This part closes the round cable chamber on top of a robot and carries what stands there. Radii and angles are about the robot's vertical axis.

- Seat: a metal ring from 120.5 to 131 mm radius, not to be overhung; six M4 threads at 125.5 mm, from 40° in steps of 60°. A foam seal lies inside it.
- A drive 92 mm across lifts out through the middle; its cables pass at 240°, out to 52 mm.
- Two connectors at 81 mm, -20° and 160°: opening 48 × 35 mm, M4 on 70 × 32 mm, long side tangential.
- Hood: M4 at 59 mm, from 25° in steps of 90°.
- Battery hatch at 87 mm, 70°: opening 61 × 40 mm, M4 on 94 × 28 mm.
- Hood and hatch have 3 mm foam seals, to be squeezed to 2 mm.
- A circuit board hangs below the hatch on M3 at 72 × 28 mm.
- 300 a year, damp wiping.

A flat part with many openings suits the laser: no tooling at 300 a year, and every outline comes from one cut. Small holes are drilled and tapped in a jig. 5052 aluminium resists damp.

The disc is 260 mm across, 1 mm inside the seat's edge. It is 6 mm thick, which gives the connectors' M4 screws 6 mm of thread in the plate itself.

The middle hole is 93 mm, 0.5 mm clear round the drive. A notch at 240° widens it to 52 mm radius for the cables.

Hood and hatch cannot simply be screwed to the plate, because the foam would be crushed by feel. Eight 7.1 mm holes take pressed-in threaded standoffs that stand 2 mm proud and stop the foam at the right height. Four 4.2 mm holes, just outside the hatch opening, take the board's standoffs.

CAD program (build123d, mm):

```python
"""Top plate."""

from math import acos, cos, radians, sin, tan
from build123d import *

PITCH = {3: 0.5, 4: 0.7, 5: 0.8, 6: 1, 8: 1.25, 12: 1.75}
CLEAR = {3: 3.4, 4: 4.5, 5: 5.5, 6: 6.6, 8: 9}
RUN_OUT = 3  # pitches of drilled hole under a blind thread
STOP_D = 7.1
PLATE_SCREW_R, PLATE_SCREW_ANGLES = 125.5, range(40, 360, 60)
TOWER_FOOT_R = 51  # the tower is the hood over the drive; the HOOD names below belong to the two connectors
TOWER_RIB_ANGLE = 240
TOWER_SCREW_R = 59
TOWER_SCREW_ANGLES = (25, 115, 205, 295)
PLATE_R, PLATE, PLATE_HOLE_R = 130, 6, 46.5  # the fourth drive lifts out through the hole
HOOD_R, HOOD_ANGLES = 81, (-20, 160)
HOOD_CUTOUT, HOOD_SCREWS = (48, 35), (70, 32)  # size 6B bulkhead housing, EN 175301-801
LID_R = 87
LID_ANGLE = 70
LID_OPENING = (61, 40, 8)
LID_SCREWS = (94, 28)
BOARD_SCREWS = (72, 28)
STANDOFF_D = 4.2
DOWN = (Align.CENTER, Align.CENTER, Align.MAX)


def polar(radius, angle):
    return radius * cos(radians(angle)), radius * sin(radians(angle))


def grid(size):
    return [(a * size[0] / 2, b * size[1] / 2) for a, b in ((1, 1), (-1, 1), (-1, -1), (1, -1))]


def rounded(corners):
    """A polygon, anticlockwise, each corner (x, y, radius) rounded."""
    bends = []
    for before, (x, y, radius), after in zip(corners[-1:] + corners, corners, corners[1:] + corners[:1]):
        at = Vector(x, y)
        a, b = (Vector(*before[:2]) - at).normalized(), (Vector(*after[:2]) - at).normalized()
        half = acos(a.dot(b)) / 2
        bends.append((at + a * radius / tan(half), at + (a + b).normalized() * radius * (1 / sin(half) - 1), at + b * radius / tan(half)))
    with BuildSketch() as sketch:
        with BuildLine():
            for bend, following in zip(bends, bends[1:] + bends[:1]):
                if bend[0] != bend[2]:
                    ThreePointArc(*bend)
                Line(bend[2], following[0])
        make_face()
    return sketch.sketch


def tapped(size, depth, blind=True):
    """Threaded holes down -z at the current locations."""
    Cylinder(size / 2, depth, align=DOWN, mode=Mode.SUBTRACT)
    if blind:
        Cylinder((size - PITCH[size]) / 2, depth + RUN_OUT * PITCH[size], align=DOWN, mode=Mode.SUBTRACT)


def drilled(size, depth):
    Cylinder(size / 2, depth, align=DOWN, mode=Mode.SUBTRACT)


PLATE_SCREWS = [polar(PLATE_SCREW_R, a) for a in PLATE_SCREW_ANGLES]
TOWER_SCREWS = [polar(TOWER_SCREW_R, a) for a in TOWER_SCREW_ANGLES]


def cable_notch():
    """The way of the fourth motor's cables through the top plate."""
    return Rot(0, 0, TOWER_RIB_ANGLE) * Pos(TOWER_FOOT_R - 11, 0) * rounded([(x, y, 5) for x, y in grid((24, 34))])


def tangent(radius, angle):
    """A place on the top plate with x round the tower and -y outward."""
    return Rot(0, 0, angle) * Pos(radius, 0) * Rot(0, 0, 90)


HOOD_PLACES = [tangent(HOOD_R, a) for a in HOOD_ANGLES]
LID_PLACE = tangent(LID_R, LID_ANGLE)
PLATE_TAPS = [tuple((place * Pos(x, y)).position)[:2] for place in HOOD_PLACES for x, y in grid(HOOD_SCREWS)]
PLATE_STOPS = TOWER_SCREWS + [tuple((LID_PLACE * Pos(x, y)).position)[:2] for x, y in grid(LID_SCREWS)]
BOARD_STANDOFFS = [tuple((LID_PLACE * Pos(x, y)).position)[:2] for x, y in grid(BOARD_SCREWS)]


def top_plate_outline():
    with BuildSketch() as sketch:
        Circle(PLATE_R)
        Circle(PLATE_HOLE_R, mode=Mode.SUBTRACT)
        add(cable_notch(), mode=Mode.SUBTRACT)
        with Locations(*HOOD_PLACES):
            RectangleRounded(*HOOD_CUTOUT, 3, mode=Mode.SUBTRACT)
        with Locations(LID_PLACE):
            RectangleRounded(*LID_OPENING, mode=Mode.SUBTRACT)
    return sketch.sketch


with BuildPart() as plate:
    extrude(top_plate_outline(), PLATE)
    with Locations(*[(x, y, PLATE) for x, y in PLATE_SCREWS]):
        drilled(CLEAR[4], PLATE)
    with Locations(*[(x, y, PLATE) for x, y in PLATE_TAPS]):
        tapped(4, PLATE, blind=False)
    with Locations(*[(x, y, PLATE) for x, y in PLATE_STOPS]):
        drilled(STOP_D, PLATE)
    with Locations(*[(x, y, PLATE) for x, y in BOARD_STANDOFFS]):
        drilled(STANDOFF_D, PLATE)

result = plate.part
```
